At the rear of a fast drone two video antennas and a satellite receiver need one mount. Datum: the centre of the frame's top face, y toward the tail.

1. Frame holes at (±10, 33) take 2.9 mm tapping screws from below, reaching 8 mm up.
2. Two SMA bulkhead sockets at (±11, 38), height 30.5. Their axes lean back 32 degrees and splay 28.5 degrees outward. Thread 6.35 mm, hexagonal flange 8 mm across flats behind the panel.
3. Each antenna is 150 mm long and weighs 9 g; a tenfold knock gives 0.06 N m at its socket.
4. The sockets' 1.8 mm leads run forward to a case whose rear wall is at y = 20, height 21.
5. Satellite receiver 28 x 20 x 8 mm with a thin lead, also running forward. It should see the sky when the craft flies steeply nose-down.
6. Immersion; 300 a year.

Two compound angles and hidden lead ways suit printing, in PETG, which also lets the satellite signal through. The body is 30 mm wide and stands on its flat base.

Each socket sits on a 12 mm boss, square to its antenna, behind a 2.5 mm wall. Below the wall a hexagonal shaft, 8.4 mm across flats, keys the flange so that tightening an antenna cannot twist the lead.

The receiver slides in from the side, into a slot under the sloping back. At 46.7 degrees it faces straight up when the nose is down by as much. A 3 x 2 mm groove takes its lead as it goes in. The slot is open at both ends, so the receiver is glued in.

One tunnel, 13 mm wide and stepped down to 6 mm at the rear, brings the leads forward. Its roof is pointed at about 50 degrees, so it prints without support. The screws cut into 2.3 mm holes, 10 mm deep. A cross slot takes a cable tie.

The model, in build123d:

```python
"""Antenna holder."""

from build123d import *

SIDES = (-1, 1)
HOLDER_HOLES = [(10 * i, 33) for i in SIDES]
GPS = (28, 20, 8)
SMA_AT, ANTENNA_LEAN, ANTENNA_SPLAY = (11, 38, 30.5), 32, 28.5
SMA_HOLE = 6.5
SMA_HEX = 8
SMA_WALL = 2.5
HOLDER_W, HOLDER_BOSS_D = 30, 12
HOLDER_OUTLINE = [(26, 0, 0), (26, 29, 2), (39, 32, 3), (46, 25, 3), (62, 8, 2), (62, 0, 0)]
HOLDER_VAULTS = [(13, 19, 42), (6, 9, 50)]  # width, eaves and rear end of the ways for the leads
GPS_AT = (45, 11.2)
GPS_SLOPE = 46.7
GPS_GROOVE, GPS_GROOVE_AT = (3, 2), 5  # the receiver's lead runs along this groove as it slides in from the +x side
BELOW, ABOVE = (Align.CENTER, Align.CENTER, Align.MAX), (Align.CENTER, Align.CENTER, Align.MIN)


def rounded(corners, within=None, outside=None):
    """A polygon through (x, y, corner radius), trimmed to or by other sketches."""
    with BuildSketch() as sketch:
        with BuildLine():
            Polyline([c[:2] for c in corners], close=True)
        make_face()
        if within:
            add(within, mode=Mode.INTERSECT)
        if outside:
            add(outside, mode=Mode.SUBTRACT)
        for x, y, radius in corners:
            if radius:
                fillet(sketch.vertices().sort_by_distance((x, y, 0))[0], radius)
    return sketch.sketch


def sma_place(side):
    """On the holder's boss, z along the antenna."""
    return Pos(side * SMA_AT[0], *SMA_AT[1:]) * Rot(-ANTENNA_LEAN, 0, 0) * Rot(0, side * ANTENNA_SPLAY, 0)


GPS_PLACE = Pos(0, *GPS_AT) * Rot(-GPS_SLOPE, 0, 0)

with BuildPart() as holder:
    extrude(Plane.YZ * rounded(HOLDER_OUTLINE), HOLDER_W / 2, both=True)
    for i in SIDES:
        with Locations(sma_place(i)):
            Cylinder(HOLDER_BOSS_D / 2, 12, align=BELOW)
    for i in SIDES:
        with Locations(sma_place(i)):
            Cylinder(HOLDER_BOSS_D / 2 + 1, 15, align=ABOVE, mode=Mode.SUBTRACT)
            Cylinder(SMA_HOLE / 2, 2 * SMA_WALL + 1, mode=Mode.SUBTRACT)
        with BuildSketch(Plane(sma_place(i)).offset(-SMA_WALL)):
            RegularPolygon(SMA_HEX / 2 + 0.2, 6, major_radius=False)  # keys the socket
        extrude(amount=-36, mode=Mode.SUBTRACT)
    with Locations(GPS_PLACE):
        Box(HOLDER_W, GPS[1] + 0.5, GPS[2] + 0.3, align=ABOVE, mode=Mode.SUBTRACT)
    with Locations(GPS_PLACE * Pos(HOLDER_W / 4, GPS_GROOVE_AT)):
        Box(HOLDER_W / 2, *GPS_GROOVE, align=BELOW, mode=Mode.SUBTRACT)
    for width, eaves, end in HOLDER_VAULTS:
        with BuildSketch(Plane.XZ.offset(-end)):
            Polygon((-width / 2, 0), (width / 2, 0), (width / 2, eaves), (0, eaves + 0.6 * width), (-width / 2, eaves), align=None)
        extrude(amount=end, mode=Mode.SUBTRACT)
    with Locations((0, 43, 3.6)):
        Box(HOLDER_W, 7, 2, mode=Mode.SUBTRACT)  # cable-tie slot
    with Locations(*HOLDER_HOLES):
        Cylinder(2.3 / 2, 10, align=ABOVE, mode=Mode.SUBTRACT)

result = holder.part
```
